The chassis of a 2 t tracked machine is a trough of 6.35 mm steel, open at the front. This part closes that end and carries the two towing eyes.

Measured from the ground and the centre line, the trough is 500 mm wide outside, its underside is at 95 mm and its side walls end at 295 mm. Its lower outside corners have a radius of 14.35 mm. A plastic hood begins at 296 mm. The eyes are 12.7 mm plates standing upright on the front face, 200 mm to each side, with their feet between 170 and 268 mm high and the centres of their holes at 275 mm.

Either eye may take a forward pull of 20 kN. Mud, rain and knocks are normal. Fifty are needed each year.

A flat laser-cut plate of S355 does this, welded to the trough's end. It measures 500 x 200 mm, with the trough's own 14.35 mm radius at the lower corners, so nothing stands proud of the chassis.

The plate is 15.88 mm thick, growing forward from the trough's end, and the eyes set that thickness. The pull acts 275 mm high, near the plate's free top edge, so the upper part bears most of it. Take the weld along the floor as a hinge: 20 kN acting 180 mm above it turns the plate with 3.6 kN m, and the wall about 44 mm from the eye holds 91% of that. If its hold grows evenly from nothing at the floor, it reaches about 246 N per mm of height at the top, and bends the plate there with 10.7 N m per mm. In a plate of 9.53 mm that would be about 710 MPa, twice the 355 MPa at which S355 yields; at 15.88 mm it is about 255 MPa, a margin of 1.4. The sum is cautious, as it leaves out the plate's stiffness in twist. The eyes' designer is asked to set both eyes, feet and holes alike, 6.35 mm further forward than a 9.53 mm plate would have them, so that they stand on this plate's face.

Two 6.6 mm holes, 220 mm above the ground and in line with the eyes, take screws that hold the plate down while its edges are broken. They are less than half as wide as the plate is thick, which is finer than many lasers cut cleanly, so the laser only marks them and they are drilled. The eyes' feet cover them afterwards, so they need no plugs.

The part in build123d (millimetres):

```python
"""Front plate."""

from build123d import *

T6 = 6.35
T16 = 15.88
CLEAR = {3: 3.4, 4: 4.5, 5: 5.5, 6: 6.6, 8: 9, 10: 11, 12: 13.5, 16: 17.5}  # clearance holes
TOOLING_HOLE = CLEAR[6]  # two screws hold a wide plate down while its edges are broken
TUB_Y = 250
TUB_Z = (95, 295)
TUB_BEND = 8
TOW_Y = 200
FRONT_TOOLING = [(y, 220) for y in (-TOW_Y, TOW_Y)]  # the tow eyes cover them


def outline(*corners):
    """A polygon; a corner with a third number is rounded to that radius."""
    with BuildSketch() as sketch:
        Polygon(*(c[:2] for c in corners), align=None)
        for corner in corners:
            if len(corner) == 3:
                fillet(sketch.vertices().sort_by_distance((*corner[:2], 0))[0], corner[2])
    face = sketch.sketch.face()
    return face if face.normal_at().Z > 0 else -face


def holes(spots, diameter):
    """Round holes in the sketch that is open."""
    with Locations(*spots):
        Circle(diameter / 2, mode=Mode.SUBTRACT)


with BuildPart() as plate:
    with BuildSketch(Plane.YZ):
        add(outline((-TUB_Y, TUB_Z[0], TUB_BEND + T6), (TUB_Y, TUB_Z[0], TUB_BEND + T6), (TUB_Y, TUB_Z[1]), (-TUB_Y, TUB_Z[1])))
        holes(FRONT_TOOLING, TOOLING_HOLE)
    extrude(amount=-T16)  # a pull on one tow eye bends it hard beside the tub's wall

result = plate.part
```
